Stacked battery tiers are centred by posts that drop into seats in the lid below. The lid has to remain watertight.

Datum: the lid's upper face, on the seat's axis.

- Lid: 2 mm steel with an 18.1 mm hole.
- Post: 13.6 mm across. Its end tapers over 4.5 mm to a 5 mm tip, which reaches 22 mm below the datum and must not touch bottom.
- The post may arrive 6 mm off its axis. Seated, it may have at most 0.5 mm of play to each side.
- The next tier's floor lies 8 mm above the datum. At the connector's end, the flange of its plug hangs to 3.5 mm above the datum and comes within 9 mm of the axis.
- Inside the housing, the corner of a bracket passes 11.1 mm from the axis. A circuit board stands 9.1 mm from the axis; its top edge is 25 mm below the datum, with the corner rounded to 2 mm. In the plinth, a foot screw ends 29 mm below the datum.
- Knocks from a 37 kg tier being lowered, but no standing weight.
- IP65 from above; 160,000 a year.

A plain tube would guide the post but open the housing to water. The seat is therefore a closed cup that hangs through the lid.

Its bore is 14.4 mm, which leaves the post 0.4 mm to each side. It is 23 mm deep, 1 mm more than the post needs. With a 2 mm bottom the cup ends at 25 mm, still 4 mm above the foot screw. It should go no deeper, for the circuit board begins at that height; the cup's chamfer and the board's round corner keep them 1.6 mm apart.

The wall is 1.8 mm thick, so the outside measures 18 mm. That centres the cup in the lid's hole and passes the bracket's corner by 2.1 mm.

A flange 22 mm across and 2 mm thick lies on the lid, 1.5 mm below the plug's flange. It takes downward knocks and gives the weld a place. Through it the mouth widens to 17.4 mm, so a 5 mm tip is caught up to 6.2 mm off its axis.

Cold heading suits a small, deep cup in this number: the slug is squared, extruded backward and flanged. Turning would cut away most of the bar. C10C flows well cold and welds to the lid, with which it is powder-coated.

CAD program (build123d, mm):

```python
"""Locating seat. Closed below, so that the lid stays tight"""

from build123d import *

SEAT_BORE, SEAT_D, SEAT_DEPTH = 14.4, 18, 23


def profile(*points, plane=Plane.XZ):
    with BuildSketch(plane) as outline:
        Polygon(*points, align=None)
    return outline.sketch


bore, r = SEAT_BORE / 2, SEAT_D / 2
with BuildPart() as part:
    revolve(profile((0, -SEAT_DEPTH - 2), (r - 1, -SEAT_DEPTH - 2), (r, -SEAT_DEPTH - 1), (r, 0), (r + 2, 0), (r + 2, 2),
                    (bore + 1.5, 2), (bore, 0), (bore, -SEAT_DEPTH), (0, -SEAT_DEPTH)))

result = part.part
```
